Design the seat for the hydraulic motor that drives a feed roller on a harvester head. It closes the end of a hollow arm, and the roller sits on the motor's shaft flange.

Positions are from the motor's axis.
- Motor: body 160 mm in diameter, reaching back into the arm; flange 210 mm in diameter and 18 mm thick, with eight M12 × 35 screws on a 186 mm circle, the first 22.5° from the horizontal.
- Arm cheeks: 12 mm thick, inner faces 110 mm to each side, end edges from 54 mm below the axis to 94 mm above.
- A folded 10 mm guard joins the cheeks underneath; its flat bottom is 106 mm below the axis and 116 mm wide between the bends, and its sides rise from there at 44°.
- Torque 1,500 Nm. The stem presses on the roller with 17 kN and pulls with 10 kN, 133 mm in front of the seat; thicker stems press harder, but nearer to it.

120 a year. Bark, water and constant shocks.

The screws need thread, and that sets the thickness. Through an 18 mm flange, 35 mm screws reach 17 mm into the seat, so it is 20 mm plate, tapped right through. Nuts inside the arm could hardly be reached.

Press and pull together make 19.7 kN, which tips the motor with 19.7 × 0.133 = 2.6 kNm. The most loaded screw sees 4 × 2,600 / (8 × 0.186) = about 7 kN. Torque adds 2 kN of shear on each, and the 19.7 kN itself another 2.5 kN, at worst 4.5 kN together. M12 screws carry pull and shear easily.

S355 is laser-cut with a 161 mm opening, 0.5 mm clear of the motor's body. Between the opening and the threads 6.5 mm remains. The plate is 244 mm wide, flush with the cheeks' outer faces, and covers their ends and the guard's, so one weld runs round the outside. Flush edges leave no ledge for a fillet, though, and a square plate would leave no groove either, so the rear edge has a 6 mm × 45° bevel for the weld to fill. It runs on over the free top, so that it is cut in one pass. The plate stands 2 to 3 mm proud of the guard, which leaves the groove 3 to 4 mm deep there. Its lower corners follow the guard's slope. The threads are cut after welding, which would distort them.

The model, in CadQuery:

```python
"""Motor plate."""

import cadquery as cq

LUG_T = 12
CHEEK_Z = 110  # inner face of a cheek from the roller's centre
MOTOR_N = -70
MOTOR_PLATE_T = 20
MOTOR_BODY_D = 160
MOTOR_CIRCLE = 186
BELLY_N, CHEEK_N = -166, -124
WELD_BEVEL = 6  # on the rear edge, for the weld to cheeks and guard


def other_side(corners):
    return [(-x, y) for x, y in reversed(corners)]


half, low = CHEEK_Z + LUG_T, BELLY_N - MOTOR_N - 12
right = [(68, low), (half, CHEEK_N - MOTOR_N - 4), (half, 100), (80, 112)]
plate = (
    cq.Workplane("XY")
    .polyline([*right, *other_side(right)])
    .close()
    .extrude(MOTOR_PLATE_T)
    .edges("|Z and (>X or <X)")
    .fillet(10)
    .edges("|Z and (>Y or <Y)")
    .fillet(20)
    .faces("<Z")
    .edges()
    .chamfer(WELD_BEVEL)
)
plate = (
    plate.faces(">Z")
    .workplane(origin=(0, 0, 0))
    .hole(MOTOR_BODY_D + 1)
    .polarArray(MOTOR_CIRCLE / 2, 22.5, 360, 8)
    .hole(12)
)

result = plate
```
